- Job: ties a side-release buckle to the quilted front pad of a worn load-carrying frame.
- Buckle: a round bar 4 mm thick, with 38.2 mm free between its cheeks and a 4 mm gap between the bar and the buckle's body.
- Pad: 4 mm quilted cloth, with nothing hard in it.
- Load: the strap is pulled tight by hand; take 200 N along it.
- It must lie flat against clothing and must not fray.
- 80 a year.

A 200 N pull on a cloth pad suits webbing that is sewn on. The 38 mm width fills the bar between the cheeks, so the loop can't wander sideways. At 1.5 mm thick it passes the 4 mm gap easily, and the stress in a single strand is 200 / (38 × 1.5) = 3.5 MPa.

The strip runs round the bar at a 2 mm inner radius and lies back on itself. Both ends finish 32 mm from the bar's middle, which leaves a flat double layer for the stitches. The returning strand closes in behind the bar, so the pair is only 3.4 mm thick where it is sewn.

The blank is cut by laser, which melts the cut ends shut and stops them fraying. It is then folded; no tool is needed.

The part in build123d (millimetres):

```python
"""Buckle loop."""

import math
from build123d import *

WEBBING_W, WEBBING_T = 38, 1.5
BUCKLE_BAR = 4
STITCHED = 32
LOW_TAIL_L = 66
DOWN = (0, -1, 0)
AFT = (1, 0, 0)


def legs_of(path, shift=0, closed=False):
    """Lines (start, end) and arcs (start, middle, end) through corners (x, y, radius), shifted to the left of the way."""
    points, out = [Vector(p[0], p[1]) for p in path], []
    ways = [(b - a).normalized() for a, b in zip(points, points[1:] + points[:1])]
    left = lambda w: Vector(-w.Y, w.X)
    for k, point in enumerate(points):
        if not closed and k in (0, len(points) - 1):
            out.append((point + left(ways[0] if k == 0 else ways[k - 1]) * shift,))
            continue
        a, b, radius = ways[k - 1], ways[k], path[k][2] if len(path[k]) > 2 else 0
        turn = math.atan2(a.cross(b).Z, a.dot(b))
        outward, radius = (left(a) + left(b)).normalized(), math.copysign(radius, turn)
        centre = point + outward * (radius / math.cos(turn / 2))
        if radius and (radius - shift) * radius > 1e-9:
            out.append(tuple(centre - n * (radius - shift) for n in (left(a), outward, left(b))))
        else:
            out.append((point + outward * (shift / math.cos(turn / 2)),))
    legs = []
    for k, leg in enumerate(out):
        legs += [leg] * (len(leg) == 3)
        if (closed or k < len(out) - 1) and (out[(k + 1) % len(out)][0] - leg[-1]).length > 1e-6:
            legs.append((leg[-1], out[(k + 1) % len(out)][0]))
    return legs


def edges_of(legs):
    return [Edge.make_line(*leg) if len(leg) == 2 else Edge.make_three_point_arc(*leg) for leg in legs]


def slab(face, z0, z1, mode=Mode.ADD, plane=Plane.XY):
    extrude(plane.offset(z0) * face, z1 - z0, dir=plane.z_dir, mode=mode)


def band(path, layer, z):
    """A strip that follows a path, between two distances to the left of it."""
    a, b = (legs_of(path, shift) for shift in layer)
    slab(Face(Wire([*edges_of(a), Edge.make_line(a[-1][-1], b[-1][-1]), *edges_of(b), Edge.make_line(b[0][0], a[0][0])])), *z)


def eye(bar, out, side, length=STITCHED, lift=0):
    """Corners of webbing that comes along out, on that side of a bar, passes round it and lies back on itself for a length. lift: from the bar to the path."""
    r, wrap, back = BUCKLE_BAR / 2, BUCKLE_BAR / 2 + lift, RETURN - lift
    corners = ((-wrap, wrap, wrap), (-wrap, -wrap, wrap), (2 * r, -wrap, wrap), (6 * r, back, FOLD - lift), (length, back, 0))
    return [(*tuple(Vector(bar) + Vector(out) * along + Vector(side) * across)[:2], radius) for along, across, radius in corners]


FOLD = BUCKLE_BAR / 2 + WEBBING_T  # webbing's outer radius round a buckle's bar
RETURN = BUCKLE_BAR / 2 - 0.4  # from the bar's middle to the inner face of the strand that comes back
LOOP_PATH, LOW_TAIL_PATH = ([(length, -BUCKLE_BAR / 2), *eye((0, 0), AFT, DOWN)] for length in (STITCHED, LOW_TAIL_L))
path = LOOP_PATH

with BuildPart() as loop:
    band(path, (0, WEBBING_T), (-WEBBING_W / 2, WEBBING_W / 2))

result = loop.part
```
